Design the plate that closes the front of a backpack's electronics case, between the boards and an aluminium frame. The frame has openings 106 mm wide, with the wearer's back pad beyond them.

Datum: middle of the case, seen from behind; x right, y up.

- The case cover is 140 × 300 mm, with fixing lugs that reach y = ±164. Its M4 screws pass into the frame at (±58, ±157).
- Eight M3 spacers, 5.5 mm across flats, carry the boards. They screw into the frame at x = ±58, y = −120, −64, 60 and 139.
- A 50 W braking resistor is screwed to the frame with M3 at (19.85, 0.7) and (−19.85, −20.7). Its heat must reach the frame.
- Ribs rise from the frame at x = ±70.5.
- The boards weigh little, and the spacers bear directly over the frame.
- 40 a year, indoors.

Heat decides the material. The resistor sits on this plate, so a plastic floor would insulate it from the frame; aluminium passes the heat on.

The plate carries almost nothing, because every spacer and lug is clamped through it onto the frame. 1 mm of 5052 is therefore enough, and weighs 14 × 32.8 × 0.1 cm × 2.7 = 124 g before drilling.

It is a flat laser-cut blank with its holes drilled in a jig. The outline is 140 × 328 mm with 8 mm corners: it backs the whole cover and its lugs, and leaves 0.5 mm to each rib.

There are fourteen holes: four of 4.5 mm for the cover, and ten of 3.4 mm for spacers and resistor. All are clearance holes, since the threads are in the frame, so small errors between the two hole patterns don't matter.

The part in build123d (millimetres):

```python
"""Case floor."""

from math import asin, atan2, ceil, cos, degrees, hypot, radians, sin, tan
from typing import NamedTuple
from build123d import *

FRAME_BACK = 154
ARM_Z = (1108, 1235, 1372)
CASE_HALF = 70
CASE_Z = 1245
CASE_HEIGHT = 300
CASE_POST_X = 58
POWER_BOARD, CONTROL_BOARD = (-92, 110, 56), (99.5, 95, 79)  # middle, length and pitch of the posts
X, Y, Z = Vector(1, 0, 0), Vector(0, 1, 0), Vector(0, 0, 1)
CLEAR = {3: 3.4, 4: 4.5, 5: 5.5, 6: 6.6, 8: 9}
CUT = Mode.SUBTRACT


def polar(r, angle):
    return r * cos(radians(angle)), r * sin(radians(angle))


class Round(NamedTuple):
    """A circle that an outline wraps round, anticlockwise."""

    x: float
    y: float
    r: float


def arc_corners(x, y, r, start, end):
    """An anticlockwise arc as rounded corners."""
    count = ceil((end - start) / 100)
    step = (end - start) / count
    spots = [polar(r / cos(radians(step / 2)), start + (k + 0.5) * step) for k in range(count)]
    return [(x + u, y + v, r) for u, v in spots]


def corners(points):
    def normal(a, b):
        ra, rb = (p.r if isinstance(p, Round) else 0 for p in (a, b))
        return degrees(atan2(b[1] - a[1], b[0] - a[0]) - asin((rb - ra) / hypot(b[0] - a[0], b[1] - a[1]))) - 90

    out = []
    for k, p in enumerate(points):
        if isinstance(p, Round):
            start = normal(points[k - 1], p)
            out += arc_corners(*p, start, start + (normal(p, points[(k + 1) % len(points)]) - start) % 360)
        else:
            out.append((*p, 0)[:3])
    return out


def path(points, closed=True):
    """Lines (a, b) and arcs (a, middle, b) through corners (x, y) or (x, y, radius)."""
    points, turns = corners(points), []
    for k, (x, y, r) in enumerate(points):
        here = Vector(x, y)
        if not r:
            turns.append((here,))
            continue
        back, on = ((Vector(*points[(k + i) % len(points)][:2]) - here).normalized() for i in (-1, 1))
        half = radians(back.get_angle(on)) / 2
        turns.append((here + back * r / tan(half), here + (back + on).normalized() * (r / sin(half) - r), here + on * r / tan(half)))
    pieces = []
    for turn, following in zip(turns, turns[1:] + turns[:closed]):
        if len(turn) == 3:
            pieces.append(turn)
        if (following[0] - turn[-1]).length > 1e-6:
            pieces.append((turn[-1], following[0]))
    return pieces


def sketch(plane, pieces):
    with BuildSketch(plane) as face:
        with BuildLine():
            for piece in pieces:
                Line(*piece) if len(piece) == 2 else ThreePointArc(*piece)
        make_face()
    return face.sketch


def oblong(x0, x1, y0, y1, r=0):
    return [(x0, y0, r), (x1, y0, r), (x1, y1, r), (x0, y1, r)]


def centred(w, h, r=0, x=0, y=0):
    return oblong(x - w / 2, x + w / 2, y - h / 2, y + h / 2, r)


def plane_at(axis, start, end):
    return {"x": Plane.YZ.offset(start), "y": Plane.XZ.offset(-end), "z": Plane.XY.offset(start)}[axis]


def pad(axis, outline, start, end, mode=Mode.ADD):
    """Extrudes an outline along an axis; it is drawn in (y, z), (x, z) or (x, y)."""
    plane = plane_at(axis, *sorted((start, end)))
    extrude(sketch(plane, path(outline)), abs(end - start), dir=plane.z_dir, mode=mode)


def spin(outer, inner=(), plane=Plane.XY, mode=Mode.ADD):
    """Revolves about z; outer and inner are (diameter, z) or (diameter, z, radius), both with z rising."""
    inner = list(inner) or [(0, outer[0][1]), (0, outer[-1][1])]
    section = Plane(plane.origin, plane.x_dir, -plane.y_dir)
    revolve(sketch(section, path([(d / 2, *rest) for d, *rest in [*outer, *inner[::-1]]])), Axis(plane.origin, plane.z_dir), mode=mode)


class Bore(NamedTuple):
    at: Vector
    along: Vector
    d: float
    depth: float
    kind: str = "drill"  # or tap, ream, bore
    blind: bool = False
    sink: float = 0  # the mouth's diameter, at 90 degrees
    seat: tuple = (0, 0)  # counterbore: diameter, depth
    pitch: float = 0

    @property
    def core(self):
        """Diameter and depth of the drilled hole."""
        d = {"drill": self.d, "tap": self.d - self.pitch + 0.01, "ream": self.d - (0.2 if self.d < 13 else 0.5), "bore": self.d - 0.5}[self.kind]
        return round(d, 1), self.depth + (3 * self.pitch + (self.kind == "ream")) * self.blind


def clearance(m, at, along, depth, sunk=0):
    return Bore(Vector(at), along, CLEAR[m], depth, seat=({3: 6.5, 4: 8, 5: 9.5, 6: 11}[m], sunk) if sunk else (0, 0))


def moved(place, bores):
    return [b._replace(at=spot(place, b.at), along=heading(place, b.along)) for b in bores]


def spot(place, at):
    return (place * Pos(Vector(at))).position


def heading(place, way):
    return spot(place, way) - place.position


def holes(bores):
    """Cuts holes in the part that is being built."""
    tools = []
    for b in bores:
        mouth = [(b.sink, -0.5), (b.sink, 0), (b.d, (b.sink - b.d) / 2)] if b.sink else [(b.d, -0.5)]
        if b.seat[0]:
            mouth = [(b.seat[0], -0.5), b.seat, (b.d, b.seat[1])]
        core, deep = b.core
        point = [(core, b.depth), (core, deep), (0, deep + 0.3 * core)] if b.blind and b.kind != "bore" else []
        with BuildPart(mode=Mode.PRIVATE) as tool:
            spin([*mouth, (b.d, b.depth), *point], plane=Plane(b.at, z_dir=b.along))
        tools.append(tool.part)
    if tools:
        add(tools, mode=CUT)


def finish(piece, bores=(), **features):
    """Drills a piece, and keeps its undrilled blank and its bores with it."""
    features.setdefault("blank", piece.part)
    holes(bores)
    part = piece.part
    vars(part).update(features, bores=list(bores))
    return part


CASE = Plane((0, FRAME_BACK, CASE_Z), -X, Y).location
CASE_SCREWS = [clearance(4, (x, y, 5), -Z, 5) for x in (-CASE_POST_X, CASE_POST_X) for y in (-CASE_HEIGHT / 2 - 7, CASE_HEIGHT / 2 + 7)]
RESISTOR = CASE * Pos(0, ARM_Z[1] - CASE_Z, 1)
RESISTOR_SCREWS = [clearance(3, (way * 19.85, way * 10.7, 2.5), -Z, 2.5) for way in (1, -1)]


def board_posts(board):
    return [(x, y * board[2] / 2) for x in (-CASE_POST_X, CASE_POST_X) for y in (-1, 1)]


CASE_POSTS = [(x, board[0] + y) for board in (POWER_BOARD, CONTROL_BOARD) for x, y in board_posts(board)]


def make_case_floor():
    with BuildPart() as piece:
        pad("z", centred(2 * CASE_HALF, CASE_HEIGHT + 28, 8), 0, 1)
        return finish(piece, [clearance(4, (s.at.X, s.at.Y, 1), -Z, 1) for s in CASE_SCREWS] + [clearance(3, (x, y, 1), -Z, 1) for x, y in CASE_POSTS] + moved(CASE.inverse() * RESISTOR * Pos(0, 0, -2), RESISTOR_SCREWS))


result = make_case_floor()
```
